- Closes the open end of an inflatable rubber finger, joins it to its air hose, and anchors it in a hub. Airtight at 3 bar.
- Datum: the hub's face, on the finger's flat back.
- Finger: bore 15.4 x 3.6, a round-cornered trapezium with a flat 13.6 wide toward the back and one 8 wide opposite, centred 3.9 below the back, with its mouth 7 mm inside the hub. Twine ties the first 3 mm down. A thread winding outside keeps the bore from spreading.
- Hub socket: half-round, 19.9 wide and 11.9 deep. Its slanted floor passes 13.5 mm in and 5 below the back, and its normal leans 24° from the finger's line toward the back.
- Hose: soft, 4 mm bore, arriving square to that floor at that point.
- Two M2.5 screws come 4.5 mm through the floor, 12.8 apart and 2 toward the back from the hose. They must draw the plug home, and come out again when a finger is changed.
- Load: 2 N on the finger, 105 mm beyond the hub's face.
- 60 a year.

Airtight, with a bent air way inside: that points to a resin print, in a tough grade. It prints standing on the spigot's end, so no support marks ridges, seat or barb.

The spigot is 14 mm long and reaches 7 mm beyond the hub, so the finger is held on a hard core. It is 0.1 mm oversize all round, with two ridges at 0.35 mm that bite against the winding. The twine lies behind the ridge nearer the mouth. At the spigot's root the moment is 2 × 112 = 224 N mm. On a section modulus of about 27 mm³ that gives 8 MPa, and a 0.5 mm fillet eases the corner.

The head follows the socket with 0.3 mm of play. Steel nuts slide into slots from its flanks, where the socket's wall shuts them in, so repeated finger changes don't wear threads in resin. The barb's 5.2 mm crest stretches the hose by 30%, so it needs no clip. The air way is 1.8 mm.

CAD program (FreeCAD, mm):

```python
"""Root plug. Tough resin. Its spigot is pushed into the cured finger, where the ridges bite against the winding. Only the length inside the socket is primed and bonded, with one-part silicone."""

import math

import FreeCAD as App
import Part
from FreeCAD import Vector

SPLAY = 36  # of a finger's root, from the hub's axis
LOBE_FACE = 20  # length of the slanted face that a finger comes out of
WELL_FLOOR = 3.5  # the hub's wall between the screws' heads and the socket
SQUEEZE = 0.05  # of a finger's root by its socket, all round; the socket so backs the seal over the plug's first ridge
PLAY = 0.3  # where a rigid piece enters a printed one
LEAD_IN = 0.5
FINGER_WIDTH = 20
PAD_DEPTH = 12
FLANK = 2  # straight side below the back
BACK_EDGE_R = 0.6
ROOT_LENGTH = 3  # in the socket
COVER = 0.8  # of rubber over the winding
BLADDER_WIDTH = 18
BLADDER_HEIGHT = 6.2
BLADDER_WALL = 1.3  # with the grooves for the thread
CORNER_R = 2.2
NECK = 3  # of the bladder, bare behind the finger's root; the tie lies in it
COLLAR = 1  # close turns that start the winding
SPINE_WIDTH = 8
MOUTH = -ROOT_LENGTH - COLLAR - NECK
BORE_DEPTH = COVER + BLADDER_HEIGHT / 2
SPIGOT_LENGTH = 14  # it reaches beyond the hub's face, so that a finger is gripped on a hard core
SPIGOT_GRIP = 0.1  # all round, in the bladder
SPIGOT_ROOT_R = 0.5  # where it leaves the head
RIDGE_GRIP = 0.35
RIDGE_LENGTH = 5
RIDGES = 2  # the tie lies behind the first
PLUG_CHAMFER = 0.3
SEAT = Vector(-13.5, 0, -5)  # foot of the hose barb, on the head's slanted seat
INLET_LEAN = 12  # of barb and screws, from the hub's axis
AIR_WAY_D = 1.8
AIR_WAY_BEND_R = 2.5
SCREW_LENGTH = 8
SCREW_HOLE_D = 2.9
SCREW_SPACING = 12.8
SCREW_SHIFT = 2  # outward from the barb
NUT_FLATS = 5
NUT_HEIGHT = 2
NUT_DEPTH = 2  # under the seat
NUT_PLAY = 0.2
BARB_LENGTH = 7
BARB_NECK_D = 4.4
BARB_CREST_D = 5.2
BARB_TIP_D = 3.8
BARB_CONE = 3.5
BARB_LAND = 0.3
INLET = App.Placement(SEAT, App.Rotation(Vector(0, 1, 0), SPLAY - INLET_LEAN - 90))  # z points along the hose, and x away from the hub's axis
SCREW_SEATS = [
    INLET * App.Placement(Vector(SCREW_SHIFT, side * SCREW_SPACING / 2, 0), App.Rotation(Vector(0, 0, 1), side * 90))
    for side in (1, -1)
]  # x points to the flank


def half_round(x, grow=0):
    """The finger's section at x, or what lies so far round it: a flat back, short flanks and half a circle."""
    side = FINGER_WIDTH / 2 + grow
    r = BACK_EDGE_R
    k = r * (1 - math.sqrt(0.5))
    edges = [
        Part.LineSegment(Vector(x, r - side, grow), Vector(x, side - r, grow)),
        Part.Arc(Vector(x, side - r, grow), Vector(x, side - k, grow - k), Vector(x, side, grow - r)),
        Part.LineSegment(Vector(x, side, grow - r), Vector(x, side, -FLANK)),
        Part.Arc(Vector(x, side, -FLANK), Vector(x, 0, -PAD_DEPTH - grow), Vector(x, -side, -FLANK)),
        Part.LineSegment(Vector(x, -side, -FLANK), Vector(x, -side, grow - r)),
        Part.Arc(Vector(x, -side, grow - r), Vector(x, k - side, grow - k), Vector(x, r - side, grow)),
    ]
    return Part.Face(Part.Wire([e.toShape() for e in edges]))


def bladder_section(x, inset=0):
    """The bladder's outside at x, or what lies so far within it."""
    top, bottom = -COVER - CORNER_R, CORNER_R - COVER - BLADDER_HEIGHT
    back, keel = BLADDER_WIDTH / 2 - CORNER_R, SPINE_WIDTH / 2
    outline = Part.makePolygon([
        Vector(x, -keel, bottom),
        Vector(x, keel, bottom),
        Vector(x, back, top),
        Vector(x, -back, top),
        Vector(x, -keel, bottom),
    ])
    return Part.Face(outline).makeOffset2D(CORNER_R - inset).Wires[0]


def bladder_bar(start, end, inset=0):
    return Part.Face(bladder_section(start, inset)).extrude(Vector(end - start, 0, 0))


def barb_outline():
    """Radius and height along a barb, from where its hose begins."""
    crest = BARB_LENGTH - BARB_CONE
    return [(BARB_NECK_D / 2, crest - BARB_LAND), (BARB_CREST_D / 2, crest - BARB_LAND), (BARB_CREST_D / 2, crest), (BARB_TIP_D / 2, BARB_LENGTH)]


def plug_head(grow):
    """The root's section, from the slanted seat to the bladder's mouth."""
    head = half_round(MOUTH, grow).extrude(Vector(-LOBE_FACE - MOUTH, 0, 0))
    beyond = Part.makeBox(2 * LOBE_FACE, 2 * LOBE_FACE, LOBE_FACE, Vector(-LOBE_FACE, -LOBE_FACE, 0))
    return head.cut(beyond.transformed(INLET.toMatrix()))


def bend(before, corner, after, radius):
    """The arc that rounds a corner of a path."""
    u = (before - corner).normalize()
    v = (after - corner).normalize()
    half = u.getAngle(v) / 2
    trim = radius / math.tan(half)
    middle = corner + (u + v).normalize() * (radius / math.sin(half) - radius)
    return Part.Arc(corner + u * trim, middle, corner + v * trim)


spigot_end = MOUTH + SPIGOT_LENGTH
core, ridge = BLADDER_WALL - SPIGOT_GRIP, BLADDER_WALL - RIDGE_GRIP

plug = plug_head(-SQUEEZE - PLAY)
seat_face = min(plug.Faces, key=lambda f: f.CenterOfMass.x)
plug = plug.makeChamfer(PLUG_CHAMFER, seat_face.Edges)

plug = plug.fuse(bladder_bar(MOUTH, spigot_end - RIDGES * RIDGE_LENGTH, core)).removeSplitter()
shoulder = min(plug.Faces, key=lambda f: abs(f.CenterOfMass.x - MOUTH))
spigot_root = min(shoulder.Wires, key=lambda w: w.Length)
plug = plug.makeFillet(SPIGOT_ROOT_R, spigot_root.Edges)

for k in range(RIDGES):
    front = spigot_end - k * RIDGE_LENGTH
    back = front - RIDGE_LENGTH
    sections = [bladder_section(back, ridge), bladder_section(back + LEAD_IN, ridge), bladder_section(front, core + (k == 0) * PLUG_CHAMFER)]
    plug = plug.fuse(Part.makeLoft(sections, True, True))

barb_points = [(0, 0), (BARB_NECK_D / 2 + PLUG_CHAMFER, 0), (BARB_NECK_D / 2, PLUG_CHAMFER), *barb_outline(), (0, BARB_LENGTH), (0, 0)]
barb_profile = Part.Face(Part.makePolygon([Vector(r, 0, h) for r, h in barb_points]))
barb = barb_profile.revolve(Vector(0, 0, 0), Vector(0, 0, 1), 360)
plug = plug.fuse(barb.transformed(INLET.toMatrix())).removeSplitter()

barb_tip = INLET.multVec(Vector(0, 0, BARB_LENGTH))
bore_start = Vector(MOUTH - 1, 0, -BORE_DEPTH)
bore_end = Vector(spigot_end, 0, -BORE_DEPTH)
first_bend = bend(barb_tip, SEAT, bore_start, AIR_WAY_BEND_R)
second_bend = bend(SEAT, bore_start, bore_end, AIR_WAY_BEND_R)
air_way = Part.Wire([
    Part.LineSegment(barb_tip, first_bend.StartPoint).toShape(),
    first_bend.toShape(),
    Part.LineSegment(first_bend.EndPoint, second_bend.StartPoint).toShape(),
    second_bend.toShape(),
    Part.LineSegment(second_bend.EndPoint, bore_end).toShape(),
])
air_way_section = Part.Wire([Part.makeCircle(AIR_WAY_D / 2, barb_tip, SEAT - barb_tip)])
plug = plug.cut(air_way.makePipeShell([air_way_section], True, False))

screw_hole = Part.makeCylinder(SCREW_HOLE_D / 2, SCREW_LENGTH - WELL_FLOOR + LEAD_IN, Vector(0, 0, 0), Vector(0, 0, -1))

# half a hexagon, open to the flank
nut_side = (NUT_FLATS + NUT_PLAY) / 2
nut_corner = nut_side / math.cos(math.radians(30))
nut_outline = Part.makePolygon([
    Vector(-nut_corner, 0, -NUT_DEPTH),
    Vector(-nut_corner / 2, -nut_side, -NUT_DEPTH),
    Vector(NUT_FLATS, -nut_side, -NUT_DEPTH),
    Vector(NUT_FLATS, nut_side, -NUT_DEPTH),
    Vector(-nut_corner / 2, nut_side, -NUT_DEPTH),
    Vector(-nut_corner, 0, -NUT_DEPTH),
])
nut_slot = Part.Face(nut_outline).extrude(Vector(0, 0, -NUT_HEIGHT - NUT_PLAY))

for seat in SCREW_SEATS:
    plug = plug.cut(screw_hole.transformed(seat.toMatrix()))
    plug = plug.cut(nut_slot.transformed(seat.toMatrix()))

result = plug.removeSplitter()
Part.show(result)
```
